Closing an optical transceiver's case, this part also carries its circuit board and forms the guide grooves that ride on the host's board. In mm from the panel face (x), centreline (y) and optical axis (z), the grooves run from z = 3.6 to 7.8 beside a 29.5 web in a 36 wide body, the top stays below z = 10, and the housing has rebates 29.7 wide, with 1.5 foam from z = 1.4 up, and M1.6 holes at (15.2, 0, 5.8), in a boss that narrows from 4.07 diameter at z = 0 to 3.87 at its top, and (108, ±14.7, 1.4). The 1.0 thick board, 25 wide, lies at z = 1.4 with 1.8 holes at (48, 10.5) and (93, -10.5) and 1.6 holes at (48, -10.5) and (93, 10.5), takes 80 N along x, and is pushed toward the cover by a thermal pad at x = 72; two optics with 4.8 necks at y = ±6.35 push 20 N each at x = 15.2; SC plugs reach them through ports 9.1 wide and 7.5 high, which widen to 11 at x = 0 for the latch hooks; the hooks' clip, pulled toward the panel by 40 N, seats on this part and the housing at x = 11.15; a foam strip, 2.5 x 23 x 1.5, is squeezed to 1.0 between this part and the board at x = 108.8; 10,000 a year.

The board's 80 N should go into solid metal, not screw clearance. Two cast pins of 1.5 mm enter the 1.6 mm holes and see 80/(2 x 1.77) = 23 MPa in shear. Two more posts are tapped M1.6. All four posts run into the side walls.

Zinc die casting, plated with copper and nickel, makes pins, posts and walls together. The plate's underside is the upper flank of each groove and the walls are its floor, so no groove is undercut and the die pulls straight. The walls end at z = 2.4, which squeezes the foam to 1.0 mm.

Crossed ribs, 1.2 mm wide at their roots, back the board behind the thermal pad. A half bulkhead at x = 15.2 takes the optics' push. The web's rear corners are chamfered and rounded to lead into the host's slot. The plate is 1.1 mm thick between shallow ribs, which saves zinc.

The part in CadQuery (millimetres):

```python
"""Cover."""

from math import copysign, radians, tan
import cadquery as cq

DRAFT = 1
LEAN = tan(radians(DRAFT))
SEAM, PLAY = 0.1, 0.15
PORT_PITCH = 12.7
PORT_W = 9.1
PORT_H = 7.5
HOOK_ROOM = 11
GUIDE_LEAD = 1.5
ROOF_W = 3
PORT_YS = (-PORT_PITCH / 2, PORT_PITCH / 2)
LENGTH, WIDTH, WEB_W = 121, 36, 29.5
FLOOR = -PORT_H / 2
LEDGE = 3.6
DECK = 7.8
RAIL_TOP = 8.8
FIELD_TOP = 8.9
TOP = 9.2
FRONT_PAD_END = 12
REAR_PAD_START = 97.5
GROOVE_START = 2.8
GROOVE_END = 103.2
CASE_END = 111.1
WALL = 1.5
ROOM_END = 106.5
ROOT_R = 0.3
ROOM_W = WEB_W - 2 * WALL
FIELD_W, RIB_FIRST, RIB_PITCH, RIBS, RIB_W = 30, 16.5, 5.05, 16, 2.3
LABEL_X, LABEL_L, LABEL_W, LABEL_R, LABEL_DEPTH = 5.6, 8, 30.6, 1, 0.2
HUMP_END, HUMP_CHAMFER, HUMP_R, EDGE = 106.2, 2.6, 3, 0.25
M16 = 1.6
M16_CORE = 1.25
M16_CLEAR = 1.8
COUNTERBORE = 3.7
FRONT_SCREW_X, REAR_SCREW_X, REAR_SCREW_Y = 15.2, 108, 14.7
SEAT_T, BOSS_TOP, BOSS_D, COVER_BOSS_D, TAP_DEPTH, DRILL_DEPTH = 0.9, 5.8, 4.2, 5.6, 4.2, 4.9
BOARD_TOP = 1.4
POST_FRONT = 48
POST_REAR = 93
POST_Y = 10.5
PIN_D = 1.5
PIN_L = 1.5
BACKING_T = 1.2
CHIP_X = 72
CHIP_W = 17
FOAM_GAP = 1
SHIELD_L = 23
SHIELD_W = 2.5
SLIT = 0.3
SHIELD_X = (ROOM_END + CASE_END) / 2
SEAM_Y = (WEB_W - WALL) / 2
WALL_FOOT = BOARD_TOP + FOAM_GAP
FLANGE_D = 6.4
FLANGE_T = 0.8
OSA_NECK_D = 4.8
SADDLE_T = 1.5
CLIP_T = 1.5
SADDLE_X = FRONT_SCREW_X
FLANGE_X = SADDLE_X - SADDLE_T / 2 - FLANGE_T
CLIP_X = FLANGE_X - FOAM_GAP - CLIP_T
SIDES = (-1, 1)
REAR_SCREWS = [(REAR_SCREW_X, side * REAR_SCREW_Y) for side in SIDES]
BOARD_SCREWS, BOARD_PINS = ([(POST_FRONT, side * POST_Y), (POST_REAR, -side * POST_Y)] for side in (1, -1))


def level(z):
    return cq.Workplane("XY", origin=(0, 0, z))


def span(z, x0, x1, width, y=0):
    """A rectangle from x0 to x1, centred on y, at height z."""
    return cq.Workplane("XY", origin=((x0 + x1) / 2, y, z)).rect(x1 - x0, width)


def roots(part, z):
    """The edges round what stands free on a floor."""
    floors = [face for face in part.faces("|Z").vals() if abs(face.Center().z - z) < SEAM]
    return [edge for floor in floors for island in floor.innerWires() for edge in island.Edges()]


def plug_guides():
    """The side walls of both ports, from the roof to the hooks' room; their mouths flare, and their rear ends seat the clip"""
    half, end = PORT_W / 2 - (DECK - PORT_H / 2) * LEAN, CLIP_X + DECK * LEAN
    port_y, outer = PORT_PITCH / 2, (ROOM_W + WALL) / 2
    mouth, throat = port_y - HOOK_ROOM / 2, port_y - half
    guides = (
        level(DECK)
        .polyline([(0, -mouth), (GUIDE_LEAD, -throat), (end, -throat), (end, throat), (GUIDE_LEAD, throat), (0, mouth)])
        .close()
        .extrude(WALL_FOOT - DECK, taper=DRAFT)
    )
    for side in SIDES:
        mouth, throat = side * (port_y + HOOK_ROOM / 2), side * (port_y + half)
        guides = guides.union(
            level(DECK)
            .polyline([(0, mouth), (GUIDE_LEAD, throat), (end, throat), (end, side * outer), (0, side * outer)])
            .close()
            .extrude(WALL_FOOT - DECK, taper=DRAFT)
        )
    return guides


def saddle():
    """Half of the bulkhead, from the roof to the optical axis, with lead-ins for the flanges that straddle it"""
    thick = SADDLE_T + (2 * DECK - FLANGE_D) * LEAN
    necks = (
        cq.Workplane("YZ", origin=(SADDLE_X, 0, 0))
        .pushPoints([(y, 0) for y in PORT_YS])
        .circle((OSA_NECK_D + PLAY) / 2)
        .extrude(SADDLE_T, both=True)
    )
    return (
        span(DECK, SADDLE_X - thick / 2, SADDLE_X + thick / 2, ROOM_W + WALL)
        .extrude(-DECK, taper=DRAFT)
        .faces("<Z").edges("<X or >X").chamfer(EDGE)
        .cut(necks)
    )


def shield_seat():
    """The slit that clears the board's tracks in the rear wall, and the gasket's pocket in it."""
    width = SHIELD_W + 2 * PLAY
    slit = span(BOARD_TOP, GROOVE_END, LENGTH, SHIELD_L + 2 * PLAY).extrude(SLIT)
    pocket = span(BOARD_TOP, SHIELD_X - width / 2, SHIELD_X + width / 2, SHIELD_L + 2 * PLAY)
    return slit.union(pocket.extrude(FOAM_GAP, taper=DRAFT))


def web_outline(start, inset):
    """Plan of the cover's walls, whose blunted rear corners lead into the host's cut-out."""
    end, half, blunt = HUMP_END - inset, WEB_W / 2 - inset, HUMP_CHAMFER - 0.6 * inset
    return (
        cq.Sketch()
        .polygon([(start, -half), (end - blunt, -half), (end, blunt - half), (end, half - blunt),
                  (end - blunt, half), (start, half), (start, -half)])
        .vertices(">X")
        .fillet(HUMP_R - inset)
    )


def cover_room():
    """The hollow between the cover's walls, and the shield gasket's seat"""
    return (
        level(BOARD_TOP)
        .placeSketch(web_outline(-1, WALL))
        .extrude(DECK - BOARD_TOP, taper=DRAFT)
        .faces(">Z").edges().fillet(ROOT_R)
        .union(shield_seat())
    )


tapped = True

# Plate with its rails, two full-width pads, and the ribbed field
cover = (
    span(DECK, 0, FRONT_PAD_END, WIDTH).extrude(TOP - DECK)
    .union(span(DECK, REAR_PAD_START, GROOVE_END, WIDTH).extrude(TOP - DECK))
    .edges("|X and >Z").chamfer(TOP - RAIL_TOP)
)
for width, top in ((WIDTH, RAIL_TOP), (FIELD_W, FIELD_TOP)):
    cover = cover.union(span(DECK, FRONT_PAD_END, REAR_PAD_START, width).extrude(top - DECK))
cover = cover.union(
    level(FIELD_TOP)
    .pushPoints([(RIB_FIRST + n * RIB_PITCH, 0) for n in range(RIBS)])
    .rect(RIB_W, FIELD_W)
    .extrude(TOP - FIELD_TOP)
)
cover = cover.cut(
    span(TOP - LABEL_DEPTH, LABEL_X - LABEL_L / 2, LABEL_X + LABEL_L / 2, LABEL_W)
    .extrude(LABEL_DEPTH)
    .edges("|Z").fillet(LABEL_R)
)

# Rear wall and ledge
cover = cover.union(
    span(BOARD_TOP, GROOVE_END, CASE_END - (BOARD_TOP - FLOOR) * LEAN, WIDTH).extrude(LEDGE - BOARD_TOP)
)
hump = (
    level(LEDGE)
    .placeSketch(web_outline(REAR_PAD_START, (LEDGE - DECK) * LEAN))
    .extrude(TOP - LEDGE, taper=DRAFT)
    .intersect(span(LEDGE, GROOVE_END, LENGTH, WIDTH).extrude(TOP - LEDGE))
)
cover = cover.union(hump)
cover = cover.cut(
    cq.Workplane("XZ")
    .polyline([(GROOVE_END, BOARD_TOP), (GROOVE_END + (DECK - BOARD_TOP) * LEAN, BOARD_TOP), (GROOVE_END, DECK)])
    .close()
    .extrude(WIDTH / 2, both=True)
)
cover = cover.cut(cover_room())

# Saddle, front boss with room for the housing's, and the board's seats and pins
cover = cover.union(saddle())
cover = cover.union(cq.Workplane(obj=cq.Solid.makeCone(
    COVER_BOSS_D / 2 - SEAM, COVER_BOSS_D / 2, DECK - BOSS_TOP, cq.Vector(FRONT_SCREW_X, 0, BOSS_TOP))))
cover = cover.cut(cq.Workplane(obj=cq.Solid.makeCone(
    (BOSS_D + SEAM) / 2, (BOSS_D + SEAM) / 2 - BOSS_TOP * LEAN, BOSS_TOP, cq.Vector(FRONT_SCREW_X, 0, 0))))
for x, y in BOARD_SCREWS + BOARD_PINS:
    r, wall_y = BOSS_D / 2, copysign((ROOM_W + WALL) / 2, y)
    cover = cover.union(
        level(DECK)
        .moveTo(x - r, wall_y)
        .lineTo(x - r, y)
        .threePointArc((x, y - copysign(r, y)), (x + r, y))
        .lineTo(x + r, wall_y)
        .close()
        .extrude(BOARD_TOP - DECK, taper=DRAFT)
    )
cover = cover.union(
    span(DECK, CHIP_X - BACKING_T / 2, CHIP_X + BACKING_T / 2, ROOM_W + WALL).extrude(BOARD_TOP - DECK, taper=DRAFT)
)
cover = cover.union(
    level(DECK)
    .center(CHIP_X, 0)
    .slot2D(CHIP_W + BACKING_T, BACKING_T)
    .extrude(BOARD_TOP - DECK, taper=DRAFT)
)
cover = cover.newObject(roots(cover, DECK)).fillet(ROOT_R)
cover = cover.union(
    level(BOARD_TOP)
    .pushPoints(BOARD_PINS)
    .circle(PIN_D / 2)
    .extrude(-PIN_L, taper=DRAFT)
    .faces("<Z").edges().chamfer(EDGE)
)

# Side walls: the floors of the guide grooves, which stand on the seam gaskets; a block ends each groove
walls = (
    span(DECK, 0, GROOVE_END + EDGE, WEB_W).extrude(WALL_FOOT - DECK, taper=DRAFT)
    .union(span(DECK, 0, GROOVE_START, WIDTH).extrude(LEDGE - DECK, taper=DRAFT))
    .cut(cover_room())
)
cover = cover.union(walls)
flare = WALL_FOOT * LEAN
for side in SIDES:
    cover = cover.cut(
        span(0, -flare, GROOVE_END + flare, WALL + 2 * PLAY + 2 * flare, side * SEAM_Y)
        .extrude(WALL_FOOT, taper=DRAFT)
    )

# Plug guides, and a rib that roofs each port
cover = cover.union(plug_guides())
for y in PORT_YS:
    cover = cover.union(
        span(DECK, 0, CLIP_X - SEAM, ROOF_W, y)
        .extrude(PORT_H / 2 - DECK, taper=DRAFT)
        .faces("<Z").edges("<X or >X").chamfer(EDGE)
    )

for x, y, z in [(FRONT_SCREW_X, 0, BOSS_TOP)] + [(x, y, BOARD_TOP) for x, y in REAR_SCREWS]:
    cover = cover.cut(cq.Workplane(obj=cq.Solid.makeCone(
        COUNTERBORE / 2, COUNTERBORE / 2 + TOP * LEAN, TOP - BOSS_TOP, cq.Vector(x, y, z + SEAT_T))))
    cover = cover.cut(level(z).center(x, y).circle(M16_CLEAR / 2).extrude(SEAT_T))
if tapped:
    for diameter, depth in ((M16, TAP_DEPTH), (M16_CORE, DRILL_DEPTH)):
        cover = cover.cut(level(BOARD_TOP).pushPoints(BOARD_SCREWS).circle(diameter / 2).extrude(depth))

result = cover
```
